- Carries a drone's propeller and its gear in two plain bushes.
- Datum: z 0 at the lower face of the lower bush's flange.
- Bushes: oil-filled bronze, bore 1.5; the upper one's flange ends at z 9.8.
- The gear is plastic, with a 1.46 bore from z 9.8 to 20.4, and must not slip or pull off. It drives the propeller itself.
- An E-clip to DIN 6799, size 1.2 and 0.3 thick, must hold the shaft under the lower bush with 0.3 of end play.
- Load: 0.45 N of lift at up to 6,800 rpm. By hand or in a crash, 10 N sideways on the propeller's hub, at most 26.6 above the upper bush.
- Damp grass and indoor dust.
- Needed: 800,000 a year.

The sideways knock decides the steel. 10 N × 26.6 mm on a 1.46 mm journal, with a section modulus of 0.31 mm³, is about 870 MPa. Soft stainless would stay bent; 420 can be hardened well above that and resists damp.

The shaft is 22 mm long and 1.5 mm in diameter, so it can be cut from wire and have its 0.2 mm chamfers formed in the die, with almost no waste. The groove for the clip is then rolled, and so is a knurl on the upper end to grip the gear. After hardening, the lower 12 mm is ground to 1.46 mm, which gives 0.04 mm of clearance in the bushes and runs just past the upper flange.

The groove is 1.2 mm in diameter and 0.34 wide, and starts 1 mm from the lower end. That leaves a full collar below the clip to carry the lift.

The model, in build123d:

```python
"""Rotor shaft. Hardened, ground where it runs in the bushes, and knurled where it sits in the gear.

The knurl is 8 mm long and is not drawn.
Here z 0 is the shaft's lower end, 1.6 mm below the brief's datum. SOCKET_Z, SHAFT_TOP and CLIP_Z are heights in the whole drone.
"""

from build123d import *

SOCKET_Z = 15
SHAFT_D = 1.5
SHAFT_L = 22
SHAFT_TOP = 35
JOURNAL_D = 1.46
GROUND_L = 12
BUSH_FLANGE = 0.4
END_PLAY = 0.3
CLIP_T = 0.3
GROOVE_D = 1.2
GROOVE_W = 0.34
CLIP_Z = SOCKET_Z - BUSH_FLANGE - END_PLAY - CLIP_T

with BuildPart() as shaft:
    Cylinder(SHAFT_D / 2, SHAFT_L, align=(Align.CENTER, Align.CENTER, Align.MIN))
    chamfer(shaft.edges().filter_by(GeomType.CIRCLE), 0.2)
    for d, z, length in ((JOURNAL_D, 0, GROUND_L), (GROOVE_D, CLIP_Z + SHAFT_L - SHAFT_TOP, GROOVE_W)):
        with BuildSketch(Plane.XY.offset(z)):
            Circle(SHAFT_D)
            Circle(d / 2, mode=Mode.SUBTRACT)
        extrude(amount=length, mode=Mode.SUBTRACT)

result = shaft.part
```
